At each end of a robot a plastic fascia, 3 mm thick, and a rubber safety edge need a firm backing above the base plate. The base's top is at z = 28 mm from the floor. Seen from above, the backing line is a bow of 555 mm radius whose apex lies 492 mm from the robot's middle. It runs into flats at 29°, then into sides 724 mm apart, and ends 332 mm from the middle. The safety edge covers z = 30 to 60, bends round the corners at 28 mm radius, and has a lead that enters 343 mm from the middle. Two M4 screws at z = 67.5, one on each flat and 296 mm from the centre line, hold the fascia. Its lower edge is at z = 62, and fittings behind its flats come down to z = 74. Corner posts leave room only up to z = 62 at the ends. Three steel shoes, 2 mm thick, pass outward over the base: 124 mm wide in the middle and 86 mm at 26° to each side. 300 a year.

The safety edge switches only if what lies behind it doesn't give, so the backing follows it without a break round both corners. One strip of 3 mm S235 does this. It is laser cut flat with all its openings, then rolled to the bow, pressed round a 25 mm radius at both corners, and welded to the base.

The strip is 45.5 mm high across the front, which takes it to z = 73.5 and puts 6 mm of steel above the fascia's screw line. Towards the corners it steps down to z = 60. There it still backs the whole safety edge and passes under the posts' limit with 2 mm to spare.

Three slots in the lower edge, 3 mm high and about 1.5 mm wider than the shoes at each side, let the shoes through. Two 6 mm holes take M4 weld nuts for the fascia, since 3 mm sheet is too thin for a lasting M4 thread. An M4 clinch nut needs 6.9 mm from its centre to the sheet's edge, and the strip leaves 6, so the edge would bulge and the nut lose grip. With only 0.5 mm free above it, the strip can't grow. A weld nut doesn't spread the sheet, so 6 mm is enough for it. A 7 mm hole at each end lets the bumper's lead in on either side, so one rim serves front and rear.

The part in build123d (millimetres):

```python
"""Rim. Rolled strip at each end of the base: it holds the fascia's lower edge, and backs the bumper round both corners as far as the posts."""

import math
from build123d import *

WIDTH = 730
NOSE = 495
SKIN = 3
CREASE_X, CREASE_Y, FACET = 240, 442, 29  # where the bowed end meets a flat facet, and the facet's angle
PANEL_U = 66
RIM_SCREW_Z = 67.5
BUMPER_LOW = 30
BUMPER_H = 30
BUMPER_END = 332
BUMPER_R = 28
BUMPER_LEAD = (343, 7)  # y and size of the hole for its lead
SHOE_T = 2
SHOE_WIDE = 124
SHOE_NARROW = 86
SHOE_ANGLE = 26
GROUND_GAP = 20
PLATE = 8
SHEET = 3
RIM_TOP, RIM_STEP_U = 73.5, 120
WELD_NUT_HOLE = 6  # for an M4 weld nut; a clinch nut would sit too near the top edge
SIDES = (1, -1)
X = Vector(1, 0, 0)
Z = Vector(0, 0, 1)
DOWN = (Align.CENTER, Align.CENTER, Align.MAX)
CUT = Mode.SUBTRACT


def sin(degrees):
    return math.sin(math.radians(degrees))


def cos(degrees):
    return math.cos(math.radians(degrees))


def tan(degrees):
    return math.tan(math.radians(degrees))


def at(point, normal, across=None):
    """A place whose z runs along the normal. On an upright face its y points up."""
    normal = Vector(normal)
    return Location(Plane(origin=point, z_dir=normal, x_dir=across or (X if abs(normal.Z) > 0.9 else Z.cross(normal))))


def facet(side, u, z, out=0.0):
    """A place on the front facet of that side, so far out from the fascia's face."""
    normal = Vector(side * sin(FACET), -cos(FACET), 0)
    return at(Vector(side * (CREASE_X + u * cos(FACET)), u * sin(FACET) - CREASE_Y, z) + normal * out, normal)


HALF, BASE_TOP = WIDTH / 2, GROUND_GAP + PLATE
RIM_R = (CREASE_X * sin(FACET) - (NOSE - CREASE_Y) * cos(FACET)) / (1 - cos(FACET))  # the arc that runs smoothly into both facets


def hole(d, depth, *places):
    """Round holes from each place down its z."""
    with Locations(*places or [(0, 0, 0)]):
        Cylinder(d / 2, depth, align=DOWN, mode=CUT)


def rim_point(side, out):
    """Where the rim's arc, so far out from the fascia's face, runs into a facet."""
    return Vector(side * (RIM_R + out) * sin(FACET), RIM_R - NOSE - (RIM_R + out) * cos(FACET))


def rim_corner(side, out, x):
    """Where that facet reaches x."""
    start = rim_point(1, out)
    return Vector(side * x, start.Y + (x - start.X) * tan(FACET))


height, centre, faces = RIM_TOP - BASE_TOP, RIM_R - NOSE, (-SKIN, -SKIN - SHEET)
with BuildPart() as rim:
    with BuildSketch(Plane.XY.offset(BASE_TOP)):
        with BuildLine():
            for side in SIDES:
                tips = [(side * (HALF + out), -BUMPER_END) for out in faces]
                Line(*tips)
                for out, tip in zip(faces, tips):
                    FilletPolyline(rim_point(side, out), rim_corner(side, out, HALF + out), tip, radius=BUMPER_R + SKIN + out)
            for out in faces:
                ThreePointArc(rim_point(1, out), (0, -NOSE - out), rim_point(-1, out))
        make_face()
    extrude(amount=height)
    for side in SIDES:  # the corners pass under the fascia
        with Locations(facet(side, RIM_STEP_U, BUMPER_LOW + BUMPER_H)):
            Box(3 * BUMPER_R, height, 3 * BUMPER_R, align=(Align.MIN if side > 0 else Align.MAX, Align.MIN, Align.MAX), mode=CUT)
    with BuildSketch(Plane.XY.offset(BASE_TOP)):  # the shoes pass under it
        for turn, width in ((0, SHOE_WIDE), (SHOE_ANGLE, SHOE_NARROW), (-SHOE_ANGLE, SHOE_NARROW)):
            half = math.degrees((width / 2 + 2) / RIM_R)
            Polygon((0, centre), *[Vector(0, centre) + Vector(0, -2 * RIM_R).rotate(Axis.Z, turn + side * half) for side in (-1, 1)], align=None)
    extrude(amount=SHOE_T + 1, mode=CUT)
    hole(WELD_NUT_HOLE, 2 * SKIN + SHEET, *[facet(side, PANEL_U, RIM_SCREW_Z) for side in SIDES])
    hole(BUMPER_LEAD[1], SHEET, *[at((side * (HALF - SKIN), -BUMPER_LEAD[0], BUMPER_LOW + BUMPER_H / 2), X * side) for side in SIDES])

result = rim.part
```
